- Frames the back of a splashproof film camera: it carries the film door, its latch, two date keys and the eyepiece hood.
- Datum, mm: x from the centre, y down from the top, z forward from the eyepiece.
- Front shell: 123 x 66 outline. The seam lies at z 17.5 up to x 2, then sweeps to z 11.5 at x 50.
- Film door: the edge of its opening lies 3.5 behind the seam, and the door's seal fills the 0.6 slit round it. Hinge pin 1.5 at x 59.3, z 6, knurled to 1.65 from y 42.5 to 46.5; the door's own knuckle fills y 23.7 to 42.4. It swings 130°.
- Latch: slides 2 along y at x −56.7, z 16.25, against a spring ending at y 38.5. It catches door hooks at y 23 and 45.
- Date keys: 2.4 across, through the top at x −34.3 and −27.6, z 12.
- Socket plug: rubber, 5.5 across, glued from inside into a hole along z at x −45.6, y 5.4.
- Hood: bonded in at the top, x −25 to 16.6, down to y 14.5.
- 1.6 mm screws from behind: (−56, 17), (−56, 52), heads at z 14; (54, 21), (54, 51), at z 8.
- 200,000 a year.

With the door and the hood taken out, little more than a frame is left. It must hold its shape from the seam, so a lip reaches 1.2 mm past the seam into the front shell and locates the two. The part is moulded in PC-ABS with 1.3 mm walls and painted like its neighbours.

Two knuckles, each 4 mm long and 3.7 mm across, stand on either side of the door's knuckle. Their bores are 1.56 mm for the 1.5 mm pin, and the lower one grips its 1.65 mm knurl.

On the other side, the floor behind the seam carries guides for the latch and a wall at y 38.5 for its spring. Openings in this floor let the door's hooks through.

The date keys pass 2.7 mm holes in a shallow dish, so that they stand out little from the surface round it. A second dish beside them has a 5 mm hole. Four 1.9 mm holes clear the screws.

The part in CadQuery (millimetres):

```python
"""Rear shell."""

import math
import cadquery as cq

WALL, RIB, DRAFT, GAP = 1.3, 1.2, 0.6, 0.2
HEIGHT, CORNER = 66, 10
CLEAR = 1.9
PIN = 1.5
SHELL_ROWS = [(10, 61.5, 1.1, 66.1), (17, 61.3, -0.3, 66), (24, 60.9, -1.6, 65.9), (31, 60.1, -1.6, 65.8), (38, 58.7, -0.4, 65.7)]  # z, half width, top, bottom
REAR_ROWS = [(18.5, 61.5, 0.3, 66.1), (12, 61.2, 0.5, 66), (5.5, 60.1, 0.8, 65.9), (-1, 57.2, 1.1, 65.8)]
BACK_ROWS = [(-64, 19, 15.6), (-56, 19.3, 9.9), (-48, 19.7, 6.3), (-40, 20, 4.9), (-32, 20, 4.7), (-24, 20, 4.7), (-16, 20, 4.7), (-8, 20, 4.7), (0, 19.5, 4.7),
             (8, 18.5, 4.7), (16, 17, 4.7), (24, 15, 4.1), (32, 13, 2.7), (40, 11.5, 1.3), (48, 11, 1.7), (56, 11, 3.5), (64, 12, 7.2)]  # x, z of the flank, z of the back
SEAM = (2, 17.5), (50, 11.5)  # the seam sweeps between these points
BAND, TONGUE = 3.5, 1.2  # from the seam back to the edge of the door's opening, and forward to the lip's end
DECK_Y = 2.3  # underside of the control deck
PATCH_X, PATCH_Y, DOOR_X, DOOR_Y, DOOR_END = -24.9, 10.8, 16.8, 14.5, -59.3  # the edge of the door's opening round the date panel and the hood
DATES, DATE_D = [(-34.3, 12), (-27.6, 12)], 2.4
DATE_X = (DATES[0][0] + DATES[1][0]) / 2
SOCKET, SOCKET_TILT = (-45.6, 5.4), 55
BOARD_Y = 5.8
MAT = 0.6
HOOD_CURVE = [(-14, 13.2), (-21, 11.7), (-24.9, 7.7)]
HOOD_ROWS = [(13.2, -25, 16.6, 0.9), (9.6, -24.9, 16.5, 1.3), (0, -24.4, 3.8, 3.4)]  # z, left, right, top
CARTRIDGE = (-39.5, 20)
CARTRIDGE_R = 13
SPOOL = (30, 16.5)
SPOOL_R = 11
CARTRIDGE_TOP = 11.4
SPOOL_TOP = 14.8
BAY_Y = 61.4
HINGE = (59.3, 6)
KNUCKLE_R = 1.85
KNUCKLE_Y = (19.5, 23.5, 42.5, 46.5)
LATCH_X = -56.7
LATCH_Y = 23
LATCH_TRAVEL = 2
LATCH_SEAT = 38.5
LATCH_KNOB = (8, 13)
LATCH_NOSES = (0, 22)
HOOK_X = -57.2
PLATE_SCREWS = [(-56, 17, SEAM[0][1] - BAND), (-56, 52, SEAM[0][1] - BAND)]
REAR_SCREWS = [(54, 21, SEAM[1][1] - BAND), (54, 51, SEAM[1][1] - BAND)]
Y, Z = cq.Vector(0, 1, 0), cq.Vector(0, 0, 1)
SLOPE = math.tan(math.radians(DRAFT))


def outline(x0, x1, y0, y1, z, r):
    """A rounded rectangle at height z."""
    wire = cq.Wire.makePolygon([cq.Vector(x0, y0, z), cq.Vector(x1, y0, z), cq.Vector(x1, y1, z), cq.Vector(x0, y1, z)], close=True)
    return wire.fillet2D(r, wire.Vertices())


def block(x0, x1, y0, y1, z0, z1, draft=0, r=0):
    """A block that narrows by its draft from z0 to z1."""
    high = abs(z1 - z0)
    long, wide, d = x1 - x0, y1 - y0, high * math.tan(math.radians(draft))
    plane = cq.Plane((x0, y1, z0), (1, 0, 0), (0, -1, 0)) if z1 > z0 else cq.Plane((x0, y0, z0), (1, 0, 0), (0, 1, 0))
    body = cq.Workplane(plane).wedge(long, high, wide, d, d, long - d, wide - d, centered=False)
    return body.edges("not #Z").fillet(r) if r else body


def rod(at, d, length, way=Z, draft=0):
    """A round that narrows by its draft along its way."""
    if draft:
        solid = cq.Solid.makeCone(d / 2, d / 2 - length * math.tan(math.radians(draft)), length, cq.Vector(*at), way)
    else:
        solid = cq.Solid.makeCylinder(d / 2, length, cq.Vector(*at), way)
    return cq.Workplane(obj=solid)


def under_seam(rise=0):
    (x0, z0), (x1, z1) = [(x, z + rise) for x, z in SEAM]
    third = (x1 - x0) / 3
    return (
        cq.Workplane("XZ", origin=(0, -20, 0))
        .moveTo(x0, z0)
        .bezier([(x0 + third, z0), (x1 - third, z1), (x1, z1)], includeCurrent=True)
        .lineTo(90, z1)
        .lineTo(90, -30)
        .lineTo(-90, -30)
        .lineTo(-90, z0)
        .close()
        .extrude(-110)
    )


def plan(rows, wall=0):
    rims = [outline(wall - half, half - wall, top + wall, bottom - wall, z, CORNER - wall) for z, half, top, bottom in rows]
    return cq.Workplane(obj=cq.Solid.makeLoft(rims))


def deck_under(z):
    return DECK_Y - (SHELL_ROWS[-1][0] - z) * SLOPE


def shell_room(wall=WALL):
    return plan([(z, half, deck_under(z) - WALL, bottom) for z, half, _, bottom in SHELL_ROWS], wall)


def rear_body(wall=0):
    def section(x, flank, back):
        back += wall * (1.15 if x < -50 or x > 60 else 1)
        side, top, bottom = flank + wall / 2, wall - 1, HEIGHT + 1 - wall
        return (
            cq.Workplane("YZ", origin=(x, 0, 0))
            .moveTo(top, side)
            .bezier([(2.5 + wall, back), (15, back)], includeCurrent=True)
            .lineTo(59, back)
            .bezier([(HEIGHT - wall, back), (bottom, side)], includeCurrent=True)
            .lineTo(bottom, 24)
            .lineTo(top, 24)
            .close()
            .val()
        )

    back = cq.Solid.makeLoft([section(*row) for row in BACK_ROWS])
    return plan(REAR_ROWS, wall).intersect(cq.Workplane(obj=back))


def hood_side():
    """The hood as seen from the top."""
    (top, _, right, _), (knee, _, _, _), (back, _, nose, _) = HOOD_ROWS
    start, middle, end = HOOD_CURVE
    return (
        cq.Workplane("XZ", origin=(0, -10, 0))
        .moveTo(*start)
        .threePointArc(middle, end)
        .lineTo(end[0], -5)
        .lineTo(nose, -5)
        .lineTo(nose, back)
        .lineTo(right, knee)
        .lineTo(right, top)
        .close()
        .extrude(-(DOOR_Y + 10))
    )


def date_zone():
    """What the door leaves to the date panel, the hood and the latch."""
    return (
        block(-80, PATCH_X + 1, -10, PATCH_Y, -20, 30)
        .union(block(-80, DOOR_END, -10, 80, -20, 30))
        .union(block(PATCH_X, 0, -10, DOOR_Y, -20, 30))
    )


def door_opening():
    """What the rear shell leaves open."""
    return under_seam(-BAND).cut(date_zone()).cut(block(-1, DOOR_X - 0.8, -10, DOOR_Y, HOOD_ROWS[0][0] - GAP, 30))


def film_box(more=0):
    """The outline of the film chamber's rim."""
    left, step, right = CARTRIDGE[0] - CARTRIDGE_R - RIB, CARTRIDGE[0] + CARTRIDGE_R + RIB, SPOOL[0] + SPOOL_R + RIB
    return block(left - more, step + more, CARTRIDGE_TOP - more, BAY_Y + more, 0, 30).union(block(left - more, right + more, SPOOL_TOP - more, BAY_Y + more, 0, 30))


def dish(at, tilt, w, h, depth):
    """A shallow hollow in the date panel."""
    rims = [outline(-w / 2 - m, w / 2 + m, -h / 2 - m, h / 2 + m, z, h / 2 + m - 0.1) for m, z in ((-depth, -depth), (2, 2))]
    return cq.Workplane(obj=cq.Solid.makeLoft(rims, True)).rotate((0, 0, 0), (1, 0, 0), 90 + tilt).translate(at)


floor, inside = SEAM[0][1] - BAND + RIB, block(-59.1, 59.1, 2.95, 63.85, 20, 0, DRAFT, 7.8)

inner = (
    under_seam(RIB - BAND)  # closes the body round the film chamber
    .cut(film_box(0.3))
    .cut(block(-80, DOOR_X, -30, PATCH_Y + 1, 0, 30))
    .cut(block(-50, DOOR_X, -30, 30, 0, 30))
    .cut(block(-53, 44, 50, 95, 0, 30))
    .union(block(DATE_X - 8, PATCH_X, -2, BOARD_Y - MAT + 0.22, 3, 14.6, DRAFT))  # squeezes the date keys' mat
    .union(rod((*SOCKET, 3), 12, 9, draft=DRAFT).intersect(block(-70, 0, -5, PATCH_Y, 0, 20)))
    .union(block(-70, 70, -5, 70, 0, 20).cut(inside))  # bears the lip
)

shell = (
    rear_body()
    .cut(rear_body(WALL).cut(inner))
    .intersect(under_seam())
    .cut(door_opening())
    .cut(hood_side())
    .cut(block(PATCH_X, 10, PATCH_Y - 3, 20, 0, 12))
)
lip = shell_room(WALL + 0.05).intersect(under_seam(TONGUE)).cut(inside).cut(under_seam(-0.5))
shell = shell.union(lip)
shell = shell.cut(block(-60.2, -58, LATCH_Y + LATCH_KNOB[0] - LATCH_TRAVEL - 1.8, LATCH_Y + LATCH_KNOB[1] + 2 * LATCH_TRAVEL + 1.8, floor, 20))  # for the latch's seal

shell = shell.cut(dish((DATE_X, 2, DATES[0][1]), 30, 13.5, 3.8, 0.7))
for x, z in DATES:
    shell = shell.cut(rod((x, -1, z), DATE_D + 0.3, 7, Y))
shell = shell.cut(dish((*SOCKET, 9.1), SOCKET_TILT, 11, 8.4, 1.2)).cut(rod((*SOCKET, 3), 5, 12, draft=DRAFT))

# the latch's guides and spring seat
for y, length in zip(LATCH_NOSES, (14, 5)):
    shell = shell.union(block(LATCH_X + 1.5, LATCH_X + 2.5, LATCH_Y + y + 2, LATCH_Y + y + length, floor - 0.5, floor + 2))
shell = shell.union(block(LATCH_X - 1.1, LATCH_X + 2.5, LATCH_SEAT, LATCH_SEAT + RIB, floor - 0.5, floor + 2.2))
for y in LATCH_NOSES:
    shell = shell.cut(block(HOOK_X - 0.95, HOOK_X + 2.2, LATCH_Y + y - 2.7, LATCH_Y + y + 1.9, 13, floor + 0.1))

for y0, y1 in (KNUCKLE_Y[:2], KNUCKLE_Y[2:]):
    shell = (
        shell.union(rod((HINGE[0], y0, HINGE[1]), 2 * KNUCKLE_R, y1 - y0, Y))
        .union(block(HINGE[0] - KNUCKLE_R, HINGE[0] + 1, y0, y1, HINGE[1], 8.8))
        .union(block(HINGE[0] + 0.7, HINGE[0] + KNUCKLE_R + 0.07, y0, y1, SEAM[1][1], HINGE[1], DRAFT))
    )
shell = shell.cut(rod((HINGE[0], 15, HINGE[1]), PIN + 0.06, 35, Y))
for x, y, z in PLATE_SCREWS + REAR_SCREWS:
    shell = shell.cut(rod((x, y, z - 1), CLEAR, 3))

result = shell
```
